This part carries the rotor of a 3000 rpm servo motor and drives the customer's clamping hub with up to 61 N m, under 1 kN radial load at the middle of its free end and 350 N axial; 3,000 a year. Measured rearward from the motor's mounting face, the free end is 28 j6, plain, from -60 mm, with an M10 thread; bearings of 30 mm bore lie at 10 to 29 mm and of 25 mm bore at 214 to 229 mm, and three hubs of 35 mm bore on two opposite 8 mm keys fill 50 to 202.4 mm, with a 5 mm ring at each end. An encoder seats at 235 mm with an 8 mm stub 10 mm long and an M4 screw, and the drive needs a visible mark for electrical zero.

Hubs and rings have to slide on from one end, so the diameters fall toward the rear, from a 39 mm collar to a 35 mm core, a 32 mm neck and the 25 mm journal. The collar, from 29 to 45 mm, stops the front bearing on one side and the rotor on the other. Circlip grooves hold both from their far sides.

C45 is strong enough. In the front groove, 28.6 mm across and 40 mm from the load, bending is 40,000 / 2,297 = 17 MPa, and peak torque adds 13 MPa of shear.

Two keyseats lie opposite each other, so they leave no unbalance.

The shaft is turned from bar. Its seats are ground between centres, so that they run true to each other. The front centre leads into the M10 thread, and a reamed 8 mm bore takes the encoder's stub. A 2 mm dimple in the front face marks electrical zero.

The model, in build123d:

```python
"""Shaft. z runs rearward from the motor's mounting face."""

from functools import cache
from math import radians, tan
from build123d import *

FRONT_BEARING, FRONT_BEARING_AT = (30, 72, 19), 10
REAR_BEARING, REAR_BEARING_AT = (25, 52, 15), 214
SEAT_GRIP = 0.012
SHAFT_CLIP_GROOVE = 28.6
SHAFT_CLIP_W = 1.6
SHAFT_D, SHAFT_OUT, SHAFT_SHOULDER = 28, 60, -3
END_THREAD, END_THREAD_L, CENTRE_D = 10, 22, 13
DIMPLE_D, DIMPLE_R = 2, 10                              # electrical zero
COLLAR_D, CORE_D, NECK_D, TAIL_D, SHAFT_END = 39, 35, 32, 20, 235
CORE_GRIP, ROOT = 0.04, 0.5                             # the hubs' interference; the radius at each shoulder
KEY_W = 8
KEY_H = 7
KEY_L = 160
KEYSEAT_DEPTH = 4
STUB_D, STUB_L, STUB_THREAD_L = 8, 10, 11               # the encoder's stub
STACK_AT, STACK_L = 50, 152.4
ROTOR_CLIP_GROOVE = 33
RING_T = 5
UP = (Align.CENTER, Align.CENTER, Align.MIN)
DOWN = (Align.CENTER, Align.CENTER, Align.MAX)
TAP_DRILL = {2.5: 2.05, 3: 2.5, 4: 3.3, 5: 4.2, 10: 8.5}
PITCH = {2.5: 0.45, 3: 0.5, 4: 0.7, 5: 0.8, 10: 1.5}


def lean(depth, draft):
    return depth * tan(radians(draft))


def outline(corners, plane=Plane.XY):
    """A sketch through corners (x, y) or (x, y, radius)."""
    with BuildSketch(plane) as sketch:
        Polygon(*[c[:2] for c in corners], align=None)
        for radius in {c[2] for c in corners if len(c) > 2}:
            spots = [Vector(*c[:2]) for c in corners if c[2:] == (radius,)]
            fillet([v for v in sketch.vertices() if any((Vector(v) - s).length < 1e-4 for s in spots)], radius)
    return sketch.sketch


def section(*corners):
    """A half section (radius, z) to revolve about z."""
    return outline(corners, Plane.XZ)


def drill_depth(d, thread_l):
    return thread_l + 3 * PITCH[d]


@cache
def tapped(d, thread_l):
    """The room of a blind tapped hole, from z = 0 downward."""
    core, deep = TAP_DRILL[d] / 2, drill_depth(d, thread_l)
    with BuildPart() as hole:
        revolve(section((0, 0), (d / 2, 0), (d / 2, -thread_l), (core, -thread_l), (core, -deep), (0, -deep - lean(core, 20))))
    return hole.part


COLLAR_END = STACK_AT - RING_T
ROTOR_CLIP_AT = STACK_AT + STACK_L + RING_T + 0.2
ROTOR_CLIP_END = ROTOR_CLIP_AT + SHAFT_CLIP_W
CORE_END, NECK_AT = ROTOR_CLIP_END + 3, REAR_BEARING_AT - 0.5
KEY_AT = STACK_AT + STACK_L / 2
SHAFT_CLIP_AT = FRONT_BEARING_AT - SHAFT_CLIP_W
JOURNAL_R, REAR_JOURNAL_R, CORE_R = (FRONT_BEARING[0] + SEAT_GRIP) / 2, (REAR_BEARING[0] + SEAT_GRIP) / 2, (CORE_D + CORE_GRIP) / 2
FRONT_BEARING_END, REAR_BEARING_END = FRONT_BEARING_AT + FRONT_BEARING[2], REAR_BEARING_AT + REAR_BEARING[2]

tip, r = -SHAFT_OUT, SHAFT_D / 2
with BuildPart() as shaft:
    revolve(section((0, tip), (r - 0.7, tip), (r, tip + 0.7), (r, SHAFT_SHOULDER, ROOT), (JOURNAL_R - 0.3, SHAFT_SHOULDER), (JOURNAL_R, SHAFT_SHOULDER + 0.3),
                    (JOURNAL_R, SHAFT_CLIP_AT), (SHAFT_CLIP_GROOVE / 2, SHAFT_CLIP_AT), (SHAFT_CLIP_GROOVE / 2, FRONT_BEARING_AT), (JOURNAL_R, FRONT_BEARING_AT),
                    (JOURNAL_R, FRONT_BEARING_END, ROOT), (COLLAR_D / 2 - 0.5, FRONT_BEARING_END), (COLLAR_D / 2, FRONT_BEARING_END + 0.5), (COLLAR_D / 2, COLLAR_END),
                    (CORE_R, COLLAR_END, ROOT), (CORE_R, ROTOR_CLIP_AT), (ROTOR_CLIP_GROOVE / 2, ROTOR_CLIP_AT), (ROTOR_CLIP_GROOVE / 2, ROTOR_CLIP_END), (CORE_R, ROTOR_CLIP_END),
                    (CORE_R, CORE_END), (NECK_D / 2, NECK_AT), (NECK_D / 2, REAR_BEARING_AT), (REAR_JOURNAL_R, REAR_BEARING_AT, ROOT),
                    (REAR_JOURNAL_R, REAR_BEARING_END), (REAR_JOURNAL_R - 0.6, REAR_BEARING_END + 1.5), (TAIL_D / 2, REAR_BEARING_END + 1.5, ROOT),
                    (TAIL_D / 2, SHAFT_END - 0.5), (TAIL_D / 2 - 0.5, SHAFT_END), (0, SHAFT_END)))
    with BuildSketch(*[Plane((0, side * (CORE_D / 2 - KEYSEAT_DEPTH), KEY_AT), x_dir=(0, 0, 1), z_dir=(0, side, 0)) for side in (1, -1)]):
        SlotOverall(KEY_L, KEY_W)
    extrude(amount=KEY_H, mode=Mode.SUBTRACT)
    with Locations((0, 0, tip)):
        add(tapped(END_THREAD, END_THREAD_L), rotation=(180, 0, 0), mode=Mode.SUBTRACT)
        Cone(CENTRE_D / 2, 0, lean(CENTRE_D / 2, 60), align=UP, mode=Mode.SUBTRACT)
        with Locations((0, DIMPLE_R)):
            Cone(DIMPLE_D / 2, 0, lean(DIMPLE_D / 2, 31), align=UP, mode=Mode.SUBTRACT)
    # reamed seat and thread for the encoder
    with Locations((0, 0, SHAFT_END)):
        Cone(0, STUB_D / 2 + 0.7, lean(STUB_D / 2 + 0.7, 60), align=DOWN, mode=Mode.SUBTRACT)
        add(tapped(4, STUB_L + 2 + STUB_THREAD_L), mode=Mode.SUBTRACT)
        Cylinder(STUB_D / 2, STUB_L + 2, align=DOWN, mode=Mode.SUBTRACT)

result = shaft.part
```
